- Closes the top of a drive tray's bezel and hides the pin ends there from the front.
- Datum: x from the cover's middle, y back from the tray's face, z up from the roof it lies on.
- Four hexagonal sockets, 1.9 mm across flats, at x ±7.5 and ±22.5, y 4.9. They run from z −1.1 to 1.25, in bosses 4.2 mm across.
- A pin boss, 5.4 × 7.6 mm and 1.25 high, at x −29.2, y 3 to 10.6.
- Two roof openings at x ±15, 2.3 wide, y 11.4 to 13.2; the ledge at their front edge has its underside at z −4.0.
- Cooling air rises through a roof notch 23 mm wide, from y 10.4 back, and must escape rearward.
- Room: x −36 to 34, y 0 to 15, up to z 5.5.
- Snaps or presses on by hand, with no glue; UL 94 V-0.
- Quantity: 100,000 a year.

With no glue, the roof's own holes must hold the cover. Two hooks drop through the rear openings and catch 0.5 mm under the ledge, with 0.1 mm of play. Each is about 1.1 mm thick and flexes over 5.6 mm, so snapping in strains it by about 2.5%, once. Four 2 mm studs press into the 1.9 mm sockets and keep the front down.

I mould it in V-0 PC-ABS. The barbs would need slides, but a 2.2 mm square window above each lets a pin in the mould form it, so two plates are enough.

The plate is 67 × 11.2 mm and 3.7 mm high, hollowed 1.5 mm from below to clear the 1.25 mm bosses. The hollow is open at the rear over the middle 34 mm, so the air gets out. Thirteen shallow flutes run from front to back.

The model, in FreeCAD:

```python
"""Cover."""

import FreeCAD as App
import Part
from FreeCAD import Vector
from math import atan2, cos, radians, sin, tan

DRAFT, PLAY = 0.5, 0.2
BEZEL_TOP = 16.3
ROOF_UNDER = 15.2
ROOF_Y = 1.3
ROOF_R = 1.2
KEEPER_UNDER = 12.3
COVER_W, COVER_H, COVER_BROW, COVER_REAR = 67, 3.7, 2.5, 12.5
COVER_WALL, COVER_HOLLOW = 1.2, 1.5
FLUTES, FLUTE_PITCH, FLUTE_W, FLUTE_DEPTH, FLUTE_FALL = 13, 5, 3.1, 0.6, 3
HOOK_X, HOOK_WINDOW = 3 * FLUTE_PITCH, 2.2
HOOK_W, HOOK_T, BARB, BARB_H = 1.9, 1.1, 0.5, 1.2
HOOK_Y, LEDGE_Z = COVER_REAR - HOOK_T, KEEPER_UNDER - PLAY / 2 - BEZEL_TOP
STUDS = 4
STUD_PITCH = 3 * FLUTE_PITCH
STUD_Y = 4.9
STUD_D = 2


def drafted_block(width, depth, height, taper):
    """A block centred on the Z axis, which narrows from z = 0 to its height."""
    x, y = width / 2, depth / 2
    lean = abs(height) * tan(radians(taper))
    block = Part.makeWedge(
        -x, 0, -y, lean - y, lean - x,
        x, abs(height), y, y - lean, x - lean,
    )
    return block.rotated(Vector(), Vector(1, 0, 0), 90 if height > 0 else -90)


def round_corner(block, x, y, turn, radius, height, taper):
    """Round a drafted block's corner about (x, y); turn 0 is the +x +y corner."""
    centre, up = Vector(x, y, 0), Vector(0, 0, 1)
    corner = Part.makeBox(2 * radius, 2 * radius, height, centre)
    top_radius = radius - height * tan(radians(taper))
    cone = Part.makeCone(radius, top_radius, height, centre, up, 90)
    block = block.cut(corner.rotated(centre, up, turn))
    return block.fuse(cone.rotated(centre, up, turn))


def cover_windows():
    """A window over each hook's barb."""
    height = COVER_H - LEDGE_Z
    top = HOOK_WINDOW + 2 * height * tan(radians(DRAFT))
    window = drafted_block(top, top, -height, DRAFT)
    return Part.makeCompound([
        window.translated(Vector(x, HOOK_Y - HOOK_WINDOW / 2, COVER_H))
        for x in (-HOOK_X, HOOK_X)
    ])


def cover_hollow():
    """The cover's hollow underside, open at the rear for the hooks and the air"""
    taper, radius = 2, 0.6
    front, rear = ROOF_Y + COVER_WALL, COVER_REAR - COVER_WALL
    hollow = drafted_block(
        COVER_W - 2 * COVER_WALL, rear - front, COVER_HOLLOW, taper
    ).translated(Vector(0, (front + rear) / 2, 0))
    x = COVER_W / 2 - COVER_WALL - radius
    for cx, cy, turn in (
        (x, rear - radius, 0),
        (-x, rear - radius, 90),
        (-x, front + radius, 180),
        (x, front + radius, 270),
    ):
        hollow = round_corner(hollow, cx, cy, turn, radius, COVER_HOLLOW, taper)

    # The rear opening, with the wall's ends rounded by their draft
    half = (2 * HOOK_X + HOOK_W + 2.4) / 2
    lean = COVER_HOLLOW * tan(radians(taper))
    mouth = Part.makeBox(2 * half, 1, COVER_HOLLOW, Vector(-half, rear - 1, 0))
    for end in (-half, half):
        mouth = mouth.cut(
            Part.makeCone(0, lean, COVER_HOLLOW, Vector(end, rear, 0))
        )
    outline = Part.makePolygon([
        Vector(-half, rear, 0),
        Vector(half, rear, 0),
        Vector(half - lean, rear, COVER_HOLLOW),
        Vector(lean - half, rear, COVER_HOLLOW),
        Vector(-half, rear, 0),
    ])
    opening = Part.Face(outline).extrude(Vector(0, COVER_WALL + 0.5, 0))
    return hollow.multiFuse([mouth, opening]).removeSplitter()


def cover_flutes():
    """The flutes' cutters, which fall toward the brow."""
    radius = 0.8
    angle = atan2(1.1, 0.7)
    tangent = radius * tan(angle / 2)
    flat = FLUTE_W / 2 - tangent

    def point(x, z):
        return Vector(x, COVER_REAR, COVER_H - FLUTE_DEPTH + z)

    # From the flat floor up one side
    side = [
        (flat, 0),
        (flat + radius * sin(angle / 2), radius * (1 - cos(angle / 2))),
        (FLUTE_W / 2 + tangent * cos(angle), tangent * sin(angle)),
        (FLUTE_W / 2 + 0.7, 1.1),
    ]
    r0, r1, r2, r3 = [point(x, z) for x, z in side]
    l0, l1, l2, l3 = [point(-x, z) for x, z in side]
    outline = Part.Wire([
        Part.LineSegment(l0, r0).toShape(),
        Part.Arc(r0, r1, r2).toShape(),
        Part.LineSegment(r2, r3).toShape(),
        Part.LineSegment(r3, l3).toShape(),
        Part.LineSegment(l3, l2).toShape(),
        Part.Arc(l2, l1, l0).toShape(),
    ])
    fall = Vector(0, -1, -tan(radians(FLUTE_FALL))) * COVER_REAR
    flute = Part.Face(outline).extrude(fall)
    return Part.makeCompound([
        flute.translated(Vector((i - (FLUTES - 1) / 2) * FLUTE_PITCH, 0, 0))
        for i in range(FLUTES)
    ])


depth = COVER_REAR - ROOF_Y
cover = drafted_block(COVER_W, depth, COVER_H + 1, 1)
cover = cover.translated(Vector(0, ROOF_Y + depth / 2, 0))
for x, turn in ((ROOF_R - COVER_W / 2, 180), (COVER_W / 2 - ROOF_R, 270)):
    cover = round_corner(cover, x, ROOF_Y + ROOF_R, turn, ROOF_R, COVER_H + 1, 1)
cover = cover.removeSplitter()

# The top arches down to a rounded brow
run, drop = 0.6 * depth, COVER_H - COVER_BROW
arch_r = (run**2 + drop**2) / (2 * drop)
arch_angle = atan2(drop, run)
left = -COVER_W / 2
brow = Vector(left, ROOF_Y, COVER_BROW)
crest = Vector(left, ROOF_Y + run, COVER_H)
middle = crest - Vector(
    0, arch_r * sin(arch_angle), arch_r * (1 - cos(arch_angle))
)
sides = Part.makePolygon([
    brow,
    Vector(left, ROOF_Y, 0),
    Vector(left, COVER_REAR, 0),
    Vector(left, COVER_REAR, COVER_H),
    crest,
])
outline = Part.Wire(sides.Edges + [Part.Arc(crest, middle, brow).toShape()])
arch = Part.Face(outline).extrude(Vector(COVER_W, 0, 0))
cover = cover.common(arch).removeSplitter()
rim = [
    e
    for e in cover.Edges
    if e.CenterOfMass.z > COVER_BROW - 0.1
    and (
        e.CenterOfMass.y < ROOF_Y + 0.5
        or abs(e.CenterOfMass.x) > COVER_W / 2 - 1
    )
]
cover = cover.makeFillet(0.7, rim)

# Flutes, which fall toward the brow and leave the ribs standing
cover = cover.cut(cover_flutes())
cover = cover.cut(cover_hollow())

# Hooks, whose barbs the windows leave standing
hook_depth = HOOK_T + BARB - 0.03
hook = drafted_block(HOOK_W, hook_depth, LEDGE_Z - BARB_H - COVER_HOLLOW, DRAFT)
hook = hook.translated(Vector(0, HOOK_Y - BARB + hook_depth / 2, COVER_HOLLOW))
lead = min(hook.Edges, key=lambda e: e.CenterOfMass.y + e.CenterOfMass.z)
hook = hook.makeChamfer(0.7, [lead])
hooks = [hook.translated(Vector(x, 0, 0)) for x in (-HOOK_X, HOOK_X)]
cover = cover.multiFuse(hooks).removeSplitter().cut(cover_windows())

# Studs, pressed into the roof, hold the front down
stud = Part.makeCylinder(
    STUD_D / 2,
    BEZEL_TOP - ROOF_UNDER + COVER_HOLLOW,
    Vector(0, STUD_Y, ROOF_UNDER - BEZEL_TOP),
)
stud = stud.makeChamfer(PLAY, [min(stud.Edges, key=lambda e: e.CenterOfMass.z)])
studs = [
    stud.translated(Vector((i - (STUDS - 1) / 2) * STUD_PITCH, 0, 0))
    for i in range(STUDS)
]
cover = cover.multiFuse(studs).removeSplitter()

result = cover
Part.show(result)
```
